Passes a locknut's force to the inner rings of two thrust bearings and gives a shaft seal its running surface.

- Datum: rear face of the inner rings, rearward positive. The rings have a 45 mm bore; the hub inside them ends at -1.
- Shaft: 20.98 mm up to 10 mm, then an M20 × 1 thread.
- Locknut: 32 mm outside, tightened to 20 kN. Peak thrust puts up to 13.4 kN on the same path.
- At assembly a hollow ram stands on the rim with 45 kN.
- Seal: 55 × 72 × 8, from 1.5 to 9.5 mm, slid on from the rear over this part. 2,400 rpm, little grease.
- 300 a year.

The nut presses inside 32 mm, while the bearing rings only begin at 45 mm. So this isn't a flat washer in plain compression: it bends like a plate between the two circles. I make it 12 mm thick in 42CrMo4. That also carries its rear face 2 mm past the start of the thread, so the nut seats on the washer before it runs out of thread.

The outside is the seal's track, 55 mm in diameter, and the lip rubs on it at π × 0.055 × 40 = 6.9 m/s. A soft surface would soon wear a groove, so the washer is turned, hardened to 55 HRC, and ground on bore, faces and rim. A 1.5 mm chamfer at the rear leads the lip on.

The 21 mm bore is a close fit on the shaft, which keeps the track true.

The model, in build123d:

```python
"""Thrust washer."""

import math
from build123d import *

BREAK = 0.3
LEAD_IN = 0.5
WASHER_D = 55
WASHER_BORE = 21
WASHER_L = 12
WASHER_LEAD_IN = 1.5


def chamfered(profile, inside=False):
    """(x, diameter) along a turned profile, front to rear; a third number chamfers that corner."""
    out = 2 if inside else -2
    padded = [(profile[0][0], profile[0][1] + out), *profile, (profile[-1][0], profile[-1][1] + out)]
    points = []
    for before, (x, d, *chamfer), after in zip(padded, padded[1:], padded[2:]):
        for near in (before, after) if chamfer else ():
            along = chamfer[0] / math.hypot(near[0] - x, (near[1] - d) / 2)
            points.append((x + (near[0] - x) * along, d + (near[1] - d) * along))
        if not chamfer:
            points.append((x, d))
    return points


def half_section(outside=None, inside=None):
    """What lies between two turned profiles, or between one of them and the axis."""
    upper = chamfered(outside) if outside else chamfered(inside, True)
    lower = chamfered(inside, True) if outside and inside else [(upper[0][0], 0), (upper[-1][0], 0)]
    with BuildSketch(Plane.XY, mode=Mode.PRIVATE) as section:
        Polygon(*[(x, d / 2) for x, d in lower + upper[::-1]], align=None)
    return section.sketch


def band(start, length, d, chamfer=0):
    """A plain length of a turned profile."""
    return [(start, d, chamfer), (start + length, d, chamfer)] if chamfer else [(start, d), (start + length, d)]


WASHER_OUTSIDE = [(0, WASHER_D, LEAD_IN), (WASHER_L, WASHER_D, WASHER_LEAD_IN)]
WASHER_INSIDE = band(0, WASHER_L, WASHER_BORE, BREAK)

with BuildPart() as washer:
    revolve(half_section(WASHER_OUTSIDE, WASHER_INSIDE), Axis.X)

result = washer.part
```
